- Carries a disc brake's caliper beside a slewing head.
- Datum: slew axis x = y = 0, the head floor's top face z = 0.
- The floor is 25 mm thick and ends at x = 82. Free on it: x from -64 to 82, y from -114 to -60.
- The head's back wall crosses above, its lower edge 60 mm over the floor.
- The caliper's foot also faces up at z = 0, beyond the floor: x 158 to 204, y -99 to -39, with M8 threads at x = 166 and 196, y = -69 and -47.
- The pads grip the disc at (132, -85), 47 mm below z = 0, with 2.1 kN of friction along the disc's circumference, either way.
- Dusty hall, 60 a year.

Floor and caliper foot lie in one plane, so a flat plate laid over both does the job. It is laser cut from 10 mm S355 and plated, with no bend.

The section at the floor's edge decides the thickness. The 2.1 kN act 52 mm below the plate's middle. Across the 41 mm wide neck this gives 59 N m of bending and 92 N m of twist, with 86 N m more in the plate's own plane. Together that is about 180 MPa, half the yield.

From there the plate widens toward the caliper, with a 20 mm radius in the inner corner. Three 11 mm holes, 36 mm apart at y = -92, take M10 screws into the thick floor. Four 9 mm holes take the caliper's M8 screws from above.

The model, in build123d:

```python
"""Caliper plate."""

from collections import namedtuple
from build123d import *

UP = (0, 0, 1)
SLEW_CALIPER_AT, CALIPER_PLATE_T = (132, -85), 10
CALIPER_PLATE_SCREWS = [(x, -92) for x in (-16, 20, 56)]
Brake = namedtuple("Brake", "pot pad foot screws thread pins pin_d")        # places from the pads' centre
ARM_BRAKE = Brake(46, 30, (26, 72, -14, 46), [(x, y) for x in (34, 64) for y in (16, 38)], 8, [(49, -6), (49, 27)], 14)


def shifted(points, by):
    return [(x + by[0], y + by[1]) for x, y in points]


def outline(points, plane=Plane.XY):
    """A sketch through corners (x, y) or (x, y, radius)."""
    with BuildSketch(plane) as sketch:
        Polygon(*[p[:2] for p in points], align=None)
        for x, y, *radius in points:
            if radius:
                fillet(sketch.vertices().sort_by_distance((x, y, 0))[0], radius[0])
    return sketch.sketch


def circles(d, points=((0, 0),), plane=Plane.XY):
    with BuildSketch(plane) as sketch:
        with Locations(*points):
            Circle(d / 2)
    return sketch.sketch


def cut(sketch, depth):
    extrude(sketch, depth, UP, mode=Mode.SUBTRACT)


(x, y), (x0, x1, _, y1) = SLEW_CALIPER_AT, ARM_BRAKE.foot
with BuildPart() as plate:
    extrude(outline([(-30, -108, 4), (x + x1 + 4, -108, 4), (x + x1 + 4, y + y1 + 4, 4), (x + x0 - 4, y + y1 + 4, 10), (70, -72, 20), (-30, -72, 4)]), CALIPER_PLATE_T, UP)
    cut(circles(11, CALIPER_PLATE_SCREWS), CALIPER_PLATE_T)
    cut(circles(9, shifted(ARM_BRAKE.screws, SLEW_CALIPER_AT)), CALIPER_PLATE_T)

result = plate.part
```
